Around a fan's outlet runs a ring-shaped water chamber that feeds 300 mist nozzles. Its inner wall, of 682 mm outside diameter, carries the nozzles, whose ends stand about 1 mm proud into the chamber. Please design the outer wall.

Flat rings, 214 mm apart, close the chamber at both ends, and your part is welded to them. The rear ring has an outside diameter of 730 mm, and the wall must sit on its edge. Outside, a cover of 756 mm inside diameter limits the room.

A 42 mm feed pipe enters radially, 108 mm from the rear end. Looking along the air stream, it lies 55° to the left of the top.

The nozzles take about 390 L/min in all and should be fed evenly. A relief valve limits the pressure to 17 bar. The water may be dirty. Quantity: 30 a year.

Pressure decides the wall. With 5 mm of 304 on an inside radius of 363 mm, 17 bar gives, away from the feed hole, a hoop stress of 1.7 × 363 / 5 = 123 MPa, against a yield of about 200 MPa. At 3 mm it would be about 205 MPa, at the limit.

The outside diameter is 736 mm. The inner edge of the wall then rests on the outermost 2 mm of the 730 mm rear ring, and the 3 mm step outside it takes the weld. The cover still has 10 mm of air.

Inside, a gap of 22 mm remains to the nozzle wall. The feed splits two ways round, so each half carries 3.3 L/s through 22 × 214 mm, at 0.7 m/s. That is slow enough to feed all nozzles alike.

The wall is a strip cut by laser with a 42.3 mm hole for the feed pipe, rolled to a cylinder 214 mm long and welded along its seam.

The model, in CadQuery:

```python
"""Water jacket. z runs along the air stream from the rear end, and x points to the top; the S values count from the fan's outlet."""

import math
import cadquery as cq

RING_T = 6
JACKET_S = -220
JACKET_R = 368
JACKET_T = 5
FEED_D = 42
FEED_S = (-112, -670)
FEED_ANGLE = -55


def polar(r, angle, z=0):
    return cq.Vector(r * math.cos(math.radians(angle)), r * math.sin(math.radians(angle)), z)


def radial_holes(body, places, d, r, depth):
    """Holes toward the z axis at (angle, z), from radius r."""
    for angle, z in places:
        plane = cq.Plane(origin=polar(r, angle, z), xDir=(0, 0, 1), normal=polar(-1, angle))
        body = body.cut(cq.Workplane(plane).circle(d / 2).extrude(depth))
    return body


def make_tube(d, wall, length):
    return cq.Workplane("XY").circle(d / 2).circle(d / 2 - wall).extrude(length)


jacket = make_tube(2 * JACKET_R, JACKET_T, -RING_T - JACKET_S)
jacket = radial_holes(jacket, [(FEED_ANGLE, FEED_S[0] - JACKET_S)], FEED_D + 0.3, JACKET_R + 1, 12)

result = jacket
```
